An edge-gluing unit works inside a tall sheet cover. This is the cover's rear wall. Edge band enters through it from coils behind, and the operator threads new band by hand.

Datum: the unit's turning axis, 5 mm above its shelf's underside; (outward, up), mm.
- The shelf's rear side lies 208 behind the axis, with M6 threads at (−245, 7.5) and (75, 7.5).
- The cover's outer wall has its inner face at 128 outward; its lid starts at 811 up. The wall joins both.
- Toward the carriage the wall may reach −330.
- The band stands on edge and comes in at (0, 430). A hand must pass beside it.
- The coil stand's upright begins 260 behind the axis; its foot passes below this wall, with its top at −5.
- No load but handling; warm, dusty air. 60 a year.

With no load to carry, this wall can be a flat piece of the same 2 mm DC01 as an ordinary machine cover. It is laser-cut with no bends, welded to the outer wall and lid, and painted with them.

It is 438 mm wide, from −310 to 128 mm, and 815 mm high. A lower edge level with the shelf's underside would hide the whole of the shelf's edge. But the coil stand's foot has its top at the same −5 mm, which would leave no gap: paint, or a cover set slightly low, would hold the foot off the shelf. So the wall starts 1 mm higher, at −4 mm, and leaves 1 mm of the shelf's edge in sight. Lying flat on the shelf's side, it takes up only 208 to 210 mm behind the axis and keeps 50 mm from the coil stand's upright.

The window is 130 × 220 mm with 15 mm corners, centred on the band's height. It spans −30 to 100 mm, so the band runs near one side and the hand has the other 100 mm. The rounded corners spare the wrist and the band, but the laser leaves sharp edges, and they can cut the hand. So both edges of the window are rounded to 0.5 mm all the way round before painting.

Two 6.6 mm holes at the bottom take the M6 screws into the shelf.

The part in build123d (millimetres):

```python
"""Cover back."""

from build123d import *

X = Vector(1, 0, 0)
Y = Vector(0, 1, 0)
CUT = Mode.SUBTRACT


def spaced(count, pitch, middle=0):
    """Places at an even pitch about a middle."""
    return [middle + (k - (count - 1) / 2) * pitch for k in range(count)]


def grid(xs, ys, zs):
    return [(x, y, z) for x in xs for y in ys for z in zs]


SHEET, PLATE = 2, 15
CLEAR = {3: 3.4, 4: 4.5, 5: 5.5, 6: 6.6, 8: 9, 10: 11}
TOOL_X = 385
SHELF_END = 513
COIL_Z = spaced(3, 110, 410)
BAND_INLET_Z = COIL_Z[1] + 20
COVER_HALF = 210
COVER_IN = 75
COVER_H = 816
COVER_DROP = 5
FOOT_GAP = 1  # over the coil stand's foot
EDGE_R = 0.5  # on the window's edges, to spare the hand
COVER_SCREW_X = (140, 460)


def slab(xs, ys, zs, mode=Mode.ADD):
    """A block between limits."""
    with Locations((min(xs), min(ys), min(zs))):
        Box(*(abs(b - a) for a, b in (xs, ys, zs)), align=Align.MIN, mode=mode)


def rods(d, points, way, length, mode=Mode.ADD):
    """Round bodies that start at the points and run along way."""
    with Locations(*[Plane(p, z_dir=way) for p in points]):
        Cylinder(d / 2, length, align=(Align.CENTER, Align.CENTER, Align.MIN), mode=mode)


def holes(d, points, way, depth):
    rods(d, points, way, depth, CUT)


def rounded(w, h, radius):
    with BuildSketch() as face:
        RectangleRounded(w, h, radius)
    return face.sketch


def along(axis, sketch, limits, mode=Mode.ADD):
    """Extrudes a sketch between limits on an axis; it is drawn in (y, z), (x, z) or (x, y)."""
    plane = Plane.YZ if axis == X else Plane.XZ if axis == Y else Plane.XY
    extrude(Pos(axis * min(limits)) * (plane * sketch), amount=abs(limits[1] - limits[0]), dir=axis, mode=mode)


with BuildPart() as back:
    slab((COVER_IN - TOOL_X, SHELF_END - TOOL_X), (COVER_HALF - SHEET, COVER_HALF), (FOOT_GAP - COVER_DROP, COVER_H - COVER_DROP))
    holes(CLEAR[6], grid([x - TOOL_X for x in COVER_SCREW_X], [COVER_HALF], [PLATE / 2]), -Y, SHEET)
    along(Y, Pos(35, BAND_INLET_Z) * rounded(130, 220, 15), (COVER_HALF - SHEET, COVER_HALF), CUT)  # for the band, and the hand that threads it
    rims = [max(face.inner_wires(), key=lambda wire: wire.length) for face in back.faces().filter_by(Axis.Y)]  # the window's, on both faces
    fillet([edge for rim in rims for edge in rim.edges()], EDGE_R)

result = back.part
```
